Background: a two-wheeled rover leans on a castor at its rear. When it brakes, the castor must not lift, so weight is wanted here.

- Fill the height between the base plate's underside, 56 mm above the floor, and the top of a bought castor 44 mm high.
- Add at least 170 g, centred on the castor's swivel axis.
- Base plate above: 4 mm thick, four M3 holes on 30 mm (lengthwise) x 24 mm, about that axis. Screws with 0.8 mm washers come from above.
- Castor plate below: 1.5 mm thick, 38 x 32 mm, with the same hole pattern. Screws come from below.
- Footprint up to 50 mm lengthwise and 65 mm across.
- Load through the castor: 16.5 N in a bump.
- Dry indoor floors; 8 a year.

The height is given as 56 - 44 = 12 mm, so only footprint and material are open. Aluminium would reach just 105 g even if it filled the whole allowed area. Steel of 40 x 50 x 12 mm weighs 186 g and stays well inside it.

I saw it from bright flat bar of S235, which arrives with flat faces, and zinc plate it against rust. No milling is needed.

Base and castor share one hole pattern, so four M3 holes tapped right through serve both. An M3 x 10 from above enters 5.2 mm after washer and base, and an M3 x 6 from below enters 4.5 mm after the castor plate. Together that is 9.7 mm, so the ends stay 2.3 mm apart. Each hole is countersunk to 3.4 mm on both faces, so that the thread raises no burr under the base or the castor plate.

The part in FreeCAD (millimetres):

```python
"""Castor block. Flat bar, tapped through for the screws of the base above and of the castor below"""

import FreeCAD as App
import Part
from FreeCAD import Vector

M3 = 3
BLOCK_L, BLOCK_W, BLOCK_T, BLOCK_MOUTH = 40, 50, 12, 3.4
CASTOR_HOLES = (30, 24)

block = Part.makeBox(BLOCK_L, BLOCK_W, BLOCK_T, Vector(-BLOCK_L / 2, -BLOCK_W / 2, 0))
holes = [
    Part.makeCylinder(M3 / 2, BLOCK_T + 2, Vector(x * CASTOR_HOLES[0] / 2, y * CASTOR_HOLES[1] / 2, -1))
    for x in (-1, 1)
    for y in (-1, 1)
]
block = block.cut(holes)
mouths = [e for e in block.Edges if isinstance(e.Curve, Part.Circle)]
block = block.makeChamfer((BLOCK_MOUTH - M3) / 2, mouths)

result = block
Part.show(result)
```
